- A loose ring that lets a robot's column turn a little over a full circle before it is stopped. The column's buffers push it round until a dog fixed in it meets a stop.
- Datum: column axis; z = 0 is the top of the fixed segments it slides on.
- It turns about a reducer case 286 across, ±63°.
- Buffers: 45 across with crowned caps, axes at radius 190 and z = 26. They come square to faces 12° either side of the dog's radius, with 60 kN.
- Dog: a steel pin with a shank of 30.03, at radius 166. It hangs 25 below z = 0 and takes 69 kN there.
- The column's hub passes above at z = 41, out to radius 147, and keeps the ring down.
- It moves in daily work too: from its middle place, a buffer pushes it along once the column is about 124° from its own middle. The forces above come only in a failure. Dry, inside a covered drum.
- Yearly need: 200.

The force should go straight from buffer to dog, so I put the dog's hole in the nose that the buffers push. The two forces lie 17° apart, so about 21 kN is left over, which pulls the ring against the far side of the case. That is 15 MPa in each half of the ring, and for this pull 18 mm of radial width is plenty.

The buffer also pushes 38 mm above the dog's load. This tips the ring with about 2.3 kN m against the segments below and the hub above, or nearly 8 kN on each side at a lever of 150 mm. Beside the nose the ring then bends with about 240 MPa, and with the twist on top of that it may yield. The hub still keeps the dog down, but a ring that has taken such a blow must be renewed with the buffer.

The thickness follows from the dog, which is loaded below the ring and tilts in its hole. At 40 mm the pressure at the hole's edge is about 57 + 276 = 333 MPa, close to the yield of S355 but local. At 30 mm it would be about 490 MPa. 40 mm also leaves 1 mm under the hub.

The nose reaches radius 200, 10 mm beyond the buffers' axes, and its flanks run into the ring with 5 mm radii. The outline guides nothing, so it is flame-cut from plate. Only the 286.3 mm bore, with 0.3 mm of play on the case, and the 30 mm press hole are bored. Both faces are milled, from 45 mm plate down to 40 mm: rolled 40 mm plate may be over 1 mm too thick, and would jam under the hub.

CAD program (build123d, mm):

```python
"""Drag ring. The column's buffers push it round by its nose until its dog meets a segment, so the column can turn through more than a full circle."""

import math
from types import SimpleNamespace as Sizes
from build123d import *

HERE = Location()


def polar(r, angle):
    return r * math.cos(math.radians(angle)), r * math.sin(math.radians(angle))


LARGE = Sizes(d=336, pcd=312, body=286, flange=24, spigot=28, h=104, out_d=264, out_h=150, rows=(120, 98), m=12)  # the reducer; the ring turns on its case, `body` across
A1_STOP = Sizes(angle=127.5, spread=105, half=37, radii=(144, 174), t=40, grip=25, ring_r=161, play=0.3, nose=(150, 200), nose_half=12, dowels=(-22.5, -7.5, 7.5, 22.5))
DOG = Sizes(r=166, d=30, tight=0.03, out=25, head=(36, 4))  # it takes 69 kN while a buffer folds


def outline(points):
    """A sketch through (x, y) or (x, y, corner radius); a negative radius is a chamfer."""
    with BuildSketch() as sketch:
        Polygon(*[p[:2] for p in points], align=None)
        for x, y, radius in (p for p in points if len(p) == 3):
            (fillet if radius > 0 else chamfer)(sketch.vertices().sort_by_distance((x, y, 0))[0], abs(radius))
    return sketch.sketch


def turned(profile):
    """A solid of revolution about z through (r, z) or (r, z, corner radius)."""
    with BuildPart() as part:
        with BuildSketch(Plane.XZ):
            add(outline(profile))
        revolve(axis=Axis.Z)
    return part.part


def sleeve(d, bore, z0, z1):
    return turned([(bore / 2, z0), (d / 2, z0), (d / 2, z1), (bore / 2, z1)])


def sector(radii, angles, corner):
    with BuildSketch() as sketch:
        Polygon((0, 0), *[polar(3 * radii[1], a) for a in (angles[0], sum(angles) / 2, angles[1])], align=None)
        Circle(radii[1], mode=Mode.INTERSECT)
        Circle(radii[0], mode=Mode.SUBTRACT)
        fillet([sketch.vertices().sort_by_distance((*polar(radii[1], a), 0))[0] for a in angles], corner)
    return sketch.sketch


def cut(tool, *places):
    with Locations(*places or [HERE]):
        add(tool, mode=Mode.SUBTRACT)


def drag_ring_plan(bore_d):
    s = A1_STOP
    with BuildSketch() as plan:
        Circle(s.ring_r)
        add(sector(s.nose, (-s.nose_half, s.nose_half), 2))
        fillet([plan.vertices().sort_by_distance((*polar(s.ring_r, side * s.nose_half), 0))[0] for side in (-1, 1)], 5)
        Circle(bore_d / 2, mode=Mode.SUBTRACT)
    return plan.sketch


with BuildPart() as drag:
    extrude(drag_ring_plan(LARGE.body + A1_STOP.play), amount=A1_STOP.t)
    cut(sleeve(DOG.d, 0, 0, A1_STOP.t), Pos(DOG.r, 0))

result = drag.part
```
